Between the two magnetic wheels of a crawler's right side sits a block that guides a sprung measuring wheel and anchors the fall line. Needed: 150 a year, for outdoor use in water and grit.

Datum: the pod's cover face, midway between the axles; y up, z outward.

- Wheels: 70 mm, turning at x ±53.5.
- Cover threads: M4 at (±33, 37) and (±25, 31).
- Slide: 24 mm wide, reaching z 12.4, with two prongs 10 mm apart on top. Its axle travels from y −24.5 to 7.5.
- On the slide: an encoder, 16 mm, to z 15; a wheel, 33.25 mm, centred at z 19, with its hub out to z 26.5.
- Slide's spring: up to 10 N, on a 4 mm pin at x 0, z 7.7.
- Slide's stop: a 3 mm pin at (8.5, 20).
- Cable plug: 6.5 mm, at (17.5, 37), to z 14; its lead leaves downward, is stiff for 16 mm and then dips into a groove in the cover, whose mouth is at (15.5, 14).
- Fall line: a sling round a pin of 8 × 20 mm at (0, 36), along z; 2.5 kN, pulling forward along x.

Everything here competes for the space between two wheels. With 2 mm of clearance round each, 33 mm is left at axle height. The slideway takes 24.2 mm of that and leaves walls of 4.4 mm, so I mill the block from 6061-T6 plate and anodise it.

The slideway is 12.5 mm deep and open toward the cover, which becomes its fourth wall. At the top a 9 mm wide bridge holds the spring pin, and the slide's prongs pass on both sides of it. That gives the spring length without a taller block.

The measuring wheel has its own room further out, open at the bottom.

Above that room, a pocket of 22 × 11.5 mm exposes the middle of the anchor pin. The ears hold at least 4 mm of pin at each end: 1250 N / (8 × 4 mm) = 39 MPa, which the alloy takes easily. But the pocket's mouth stands 4 mm above the pin, so a line that pulls along x bends the sling over its edge, and a sharp edge there can cut the sling. I therefore round the mouth to 3 mm all the way round. The rounding leaves 1.5 mm of flat on top of each ear and ends more than 1 mm above the pin's bore, so the pin keeps its full hold.

The block is 33 mm thick, and its screw heads are sunk.

CAD program (CadQuery, mm):

```python
"""Right fender."""

import math
import cadquery as cq

CLEAR = {2.5: 2.9, 3: 3.4, 4: 4.5, 5: 5.5}
CAP_HEAD = {2.5: 4.5, 3: 5.5, 4: 7, 5: 8.5}
LEAD_IN = 0.3
STOP_PIN_D = 3
WHEEL_D = 70
WHEELBASE = 107
FRONT, REAR = (WHEELBASE / 2, 0), (-WHEELBASE / 2, 0)
DISC_T = 5
MAGNET_T = 24
WHEEL_T = 2 * DISC_T + MAGNET_T
W_WHEEL = 107
W_TRACK = W_WHEEL + WHEEL_T / 2
W_COVER = 86
W_FACE = 105
FENDER_HALF, FENDER_T, FENDER_GAP = 46, 33, 2
FENDER_SCREWS = [(way * x, y) for x, y in ((33, 37), (25, 31)) for way in (1, -1)]
ANCHOR_AT = (0, 36)
ANCHOR_D = 8
ANCHOR_POCKET = (17, 28.5)
ANCHOR_EDGE = 3
ODO_D = 33.25
ODO_RIM = 5
ODO_HUB = 5
ODO_Z = W_TRACK - W_FACE
ODO_TRAVEL = (-24.5, 7.5)
ODO_SLIDE_W = 24
ODO_SLIDE_T = 12.5
ODO_PLAY = 0.1
ODO_FORK = 10
ODO_STOP = (8.5, 20)
ODO_ROOF = 40.5
ODO_SPRING_AT = (0, 7.7)
ODO_ENCODER_D = 16
ODO_SOCKET = (17.5, 37)
ODO_PLUG_D = 6.5
ODO_PLUG_H = 17
POST_L = 16


def fender_body():
    """The block between the wheels."""
    return (
        cq.Workplane("XY")
        .polyline([(-FENDER_HALF, 41), (-FENDER_HALF, 20), (-19, -8), (0, -5), (19, -8), (FENDER_HALF, 20), (FENDER_HALF, 41), (0, 47)])
        .close()
        .extrude(FENDER_T)
        .edges("|Z").edges(">>Y[-2]").fillet(2)
        .edges("|Z").edges("<<Y[-2]").fillet(34)
        .edges("|Z").edges(">Y").fillet(300)
        .faces(">Z").workplane(origin=(0, 0, 0))
        .pushPoints([FRONT, REAR]).hole(WHEEL_D + 2 * FENDER_GAP)
        .pushPoints(FENDER_SCREWS).cboreHole(CLEAR[4], CAP_HEAD[4] + 1, 4)
    )


ODO_ROOM_TOP = math.ceil(ODO_TRAVEL[1] + ODO_D / 2)

half, bridge, cheek = ODO_SLIDE_W / 2 + ODO_PLAY, ODO_FORK / 2 - 0.5, ODO_Z + ODO_RIM / 2 + ODO_HUB + 1.5

# Guideway of the measuring wheel's slide, whose prongs pass the spring's seat, and the wheel's room
guideway = (
    cq.Workplane("XY")
    .polyline([(-half, -10), (half, -10), (half, 50), (bridge, 50), (bridge, ODO_ROOF), (-bridge, ODO_ROOF), (-bridge, 50), (-half, 50)])
    .close()
    .extrude(ODO_SLIDE_T)
    .edges("|Z").edges(">>Y[-2]").fillet(1)
)
encoder_room = (
    cq.Workplane("XY")
    .center(0, -10)
    .rect(ODO_ENCODER_D + 1, 2 * ODO_TRAVEL[1] + ODO_ENCODER_D + 21)
    .extrude(ODO_Z)
    .edges("|Z").fillet(8)
)
room_floor = ODO_Z - ODO_RIM / 2 - 1
wheel_room = cq.Workplane("XY", origin=(0, -10, room_floor)).box(60, ODO_ROOM_TOP + 10, cheek - room_floor, centered=(True, False, False))
cheek_cut = cq.Workplane("XY", origin=(0, -10, cheek)).box(60, 10, FENDER_T - cheek, centered=(True, False, False))
stop_hole = cq.Workplane("XY", origin=(*ODO_STOP, ODO_SLIDE_T)).circle((STOP_PIN_D - 0.02) / 2).extrude(ODO_Z - ODO_SLIDE_T)
spring_hole = cq.Workplane("XZ", origin=(0, ODO_ROOF, 0)).center(*ODO_SPRING_AT).circle(3.98 / 2).extrude(-(50 - ODO_ROOF))

# Pocket over the encoder's angled plug
(x, y), room = ODO_SOCKET, ODO_PLUG_D / 2 + 0.5
plug_pocket = (
    cq.Workplane("XY")
    .polyline([(x - room, 10.5), (16.5, 10.5), (x + room, 22), (x + room, y + room), (x - room, y + room)])
    .close()
    .extrude(W_COVER + POST_L + ODO_PLUG_H + 0.5 - W_FACE)
    .edges("|Z").edges(cq.selectors.BoxSelector((0, 20, -1), (50, 50, 50))).fillet(3.2)
    .edges("|Z").edges("<Y").fillet(1.6)
)

anchor_pocket = (
    cq.Workplane("XY", origin=(0, ODO_ROOM_TOP + 2, ANCHOR_POCKET[0]))
    .box(22, 50 - ODO_ROOM_TOP - 2, ANCHOR_POCKET[1] - ANCHOR_POCKET[0], centered=(True, False, False))
    .edges("|Y").fillet(3.2)
)

# A fitted bore with a lead-in at its mouth
anchor_r = (ANCHOR_D - 0.02) / 2
anchor_seat = (
    cq.Workplane("XZ", origin=(*ANCHOR_AT, 0))
    .polyline([(0, ODO_SLIDE_T), (anchor_r, ODO_SLIDE_T), (anchor_r, FENDER_T - LEAD_IN), (anchor_r + LEAD_IN, FENDER_T), (0, FENDER_T)])
    .close()
    .revolve(360, (0, 0, 0), (0, 1, 0))
)

result = (
    fender_body()
    .cut(guideway)
    .cut(encoder_room)
    .cut(wheel_room)
    .cut(cheek_cut)
    .cut(stop_hole)
    .cut(spring_hole)
    .cut(plug_pocket)
    .cut(anchor_pocket)
    # The fall line's sling bends over the pocket's mouth
    .edges(cq.selectors.BoxSelector((-12, 43, ANCHOR_POCKET[0] - 0.25), (12, 50, ANCHOR_POCKET[1] + 0.25)))
    .fillet(ANCHOR_EDGE)
    .cut(anchor_seat)
)
```
